- Sealed housing for a 15 W LED on an underwater vehicle, 100 m deep (1.0 MPa outside).
- Two to a vehicle, so 6,000 a year.
- Datum: the front face, z aft, on the lamp's axis.
- Nose of the hull: the lamp looks through an eye of 33 mm. Behind it, two bosses end at z 18, with holes for 2.9 mm tapping screws 19.4 mm to either side.
- LED with reflector: 20.6 mm across, its metal back at z 16. It must pass its heat to the water.
- Glass: 26.6 mm across, 4 mm thick, from z 4 to 8, its edge polished and chamfered 0.4 mm at the back, with an O-ring of 26 x 1.5 mm round it.
- Lens ring: external thread M28 x 1, 4 mm long, holds the glass from the front.
- Cable gland: M8 x 1, 8 mm long, enters from behind on the axis.

Fifteen watts in a closed can calls for aluminium. I turn the body from 6061 bar, since every surface but two screw holes is round, and anodise it for seawater.

The LED sits on a solid floor 10 mm deep, which also holds the gland's thread. From there heat flows into the wall and a flange 44 mm across, both washed by water. The flange is 3 mm thick, bears on the hull's bosses and takes the two screws.

The glass rests on a shoulder inside. Water loads it with π x 13.3² x 1.0 = 556 N. Spread over the 176 mm² of shoulder under its flat, that is 3.2 MPa. The O-ring lies in a groove round the glass's edge, so the seal doesn't depend on how hard the lens ring is tightened. The wall is thinnest outside that groove, 1.7 mm. There the hoop stress is 1.0 x 16.2 / 1.7 = 9.5 MPa.

The part in FreeCAD (millimetres):

```python
"""Lamp body."""

import FreeCAD as App
import Part
from FreeCAD import Vector

CLEAR_3 = 3.4
LAMP_FLANGE = (18, 21)
LAMP_SCREW_R = 19.4
LAMP_LENGTH = 26
LAMP_BODY = [(14, 0), (15.8, 0), (16.2, 0.4), (16.2, LAMP_FLANGE[0]), (22, LAMP_FLANGE[0]), (22, LAMP_FLANGE[1]), (10, LAMP_FLANGE[1]), (10, LAMP_LENGTH - 0.5),
             (9.5, LAMP_LENGTH), (4, LAMP_LENGTH), (4, 16), (10.5, 16), (10.5, 8), (13.5, 8), (13.5, 7.3), (14.5, 7.3), (14.5, 5.3), (13.5, 5.3), (13.5, 4.5), (14, 4.5)]  # O-ring of 1.5 round the glass, squeezed 20%


def turned(profile):
    """A profile of (radius, z), revolved about Z."""
    points = [Vector(r, 0, z) for r, z in profile]
    face = Part.Face(Part.makePolygon(points + points[:1]))
    return face.revolve(Vector(0, 0, 0), Vector(0, 0, 1), 360)


DOWN = Vector(0, 0, -1)

LAMP_HOLES = [Part.makeCylinder(CLEAR_3 / 2, 3.2, Vector(x, 0, LAMP_FLANGE[1]), DOWN) for x in (LAMP_SCREW_R, -LAMP_SCREW_R)]

result = turned(LAMP_BODY).cut(LAMP_HOLES)
Part.show(result)
```
